In each screw axis of a marking machine, two angular contact bearings take the thrust. This part clamps their outer rings into the motor housing; 20 are needed a year.

- Bearings: 24 mm outside diameter, standing 0.6 mm proud of their seat. The inner rings are 16.2 mm across.
- It goes in through the motor's pilot bore, 38.1 mm in diameter.
- The housing has four M3 threads on a 22 x 22 mm square about the screw's axis.
- A lock nut, 19 mm across and 7 mm long, turns with the screw against the inner ring, inside this part.
- A coupling, 25 mm across, ends 7.5 mm from the bearing's face.
- Peak thrust is 1,300 N, toward the motor.

A plain ring does it. The bore is 21 mm, which clears the turning lock nut by 1 mm all round and still overlaps the 24 mm outer ring by 1.5 mm. At 1,300 N that contact carries 12 MPa, and each M3 screw 325 N.

The outside is 37.8 mm, so the ring drops through the pilot bore and keeps 1.6 mm of metal outside the screw holes. It is 4 mm thick. With 3 mm screw heads on top it takes 7 mm and stays clear of the coupling.

There is no spigot. The bearings stand 0.6 mm proud, so the flat face meets them before it meets the housing, and the screws always clamp the rings.

I turn it from 6061 bar, with the seating face first because that face must be true, and drill the four holes in a jig.

CAD program (FreeCAD, mm):

```python
"""Bearing cap."""

import FreeCAD as App
import Part
from FreeCAD import Vector

CLEARANCE = {3: 3.4, 4: 4.5, 5: 5.5, 6: 6.6, 8: 9, 10: 11}


def pair(half, middle=0):
    return [middle - half, middle + half]


BEARING_CAP_D, BEARING_CAP_T, SHOULDER_D = 37.8, 4, 21
CAP_SCREWS = pair(11)

cap = Part.makeCylinder(BEARING_CAP_D / 2, BEARING_CAP_T)
holes = [Part.makeCylinder(SHOULDER_D / 2, BEARING_CAP_T)]
for x in CAP_SCREWS:
    for y in CAP_SCREWS:
        holes.append(Part.makeCylinder(CLEARANCE[3] / 2, BEARING_CAP_T, Vector(x, y, 0)))

result = cap.cut(holes)
Part.show(result)
```
